The control case of an ankle trainer is an open box whose rim faces up, and it needs a panel that closes it and carries the controls. The rim measures 84 × 56 mm outside, with 6 mm corners and 3 mm walls. Two posts for 2.9 mm tapping screws stand on its long centre line, 33 mm either side of the middle.

The panel carries:
- a stop button with a 16 mm thread and a 27 mm head, which may be struck with 200 N;
- a snap-in rocker switch with a 21 × 15 mm bezel, for a cut-out of 19.8 × 13 mm in a panel of 2 to 3 mm;
- sockets with 8 mm and 12 mm threads;
- a cable grommet for a 15 mm hole in a 3 mm wall; a plug of 13.3 × 4.1 mm passes this hole first.

It is wiped clean. Yearly need: 2,000.

The grommet wants a 3 mm wall and the rocker allows 3 mm at most, so the thickness is settled. What remains is whether such a flat panel takes the blow. The button sits 15 mm from one wall across a 50 mm span: 200 × 15 × 35 / 50 = 2.1 N m. A strip 50 mm wide, less the 16.2 mm hole, has 51 mm³, so the stress is 41 MPa. That is easy for 5052-H32.

Laser cutting makes the outline and all the holes in one go, where a moulded lid would need its own tool. I anodise it, because a thick coat would push the panel beyond the rocker's limit.

The outline follows the rim. Stop button and rocker share one end, with 5 mm between the mushroom head and the rocker's bezel. Both sockets lie at the other end, and the grommet is between them and the rocker. The threaded parts get 0.2 mm of clearance, and the screws 3.4 mm holes.

The part in CadQuery (millimetres):

```python
"""Control lid. A metal panel that faces up, with the stop button, the main switch, both sockets and the cables' grommet."""

import cadquery as cq

NEAR, FAR = -1, 1
SIDES = (NEAR, FAR)
SHEET = 3
M3_CLEAR = 3.4
CASE_LENGTH = 84
CASE_WIDTH = 56
CASE_CORNER = 6
LID = SHEET
LID_POSTS = [(side * 33, 0) for side in SIDES]
JACK_AT = (-22, 2)
JACK_HOLE = 8.2
SOCKET_AT = (-27, -14)
SOCKET_HOLE = 12.2
ROCKER_AT, ROCKER_HOLE, STOP_AT, STOP_HOLE = (18, 16), (19.8, 13), (17, -10), 16.2
GROMMET_AT = (-3, 13.5)
GROMMET_HOLE = 15

lid = cq.Workplane("XY").rect(CASE_LENGTH, CASE_WIDTH).extrude(LID).edges("|Z").fillet(CASE_CORNER)
for places, diameter in ((LID_POSTS, M3_CLEAR), ([STOP_AT], STOP_HOLE), ([JACK_AT], JACK_HOLE), ([SOCKET_AT], SOCKET_HOLE),
                         ([GROMMET_AT], GROMMET_HOLE)):
    lid = lid.cut(cq.Workplane("XY").pushPoints(places).circle(diameter / 2).extrude(LID))
# the cut-out of a KCD1 rocker switch, for a panel of 2 to 3 mm
lid = lid.cut(cq.Workplane("XY").center(*ROCKER_AT).rect(*ROCKER_HOLE).extrude(LID))

result = lid
```
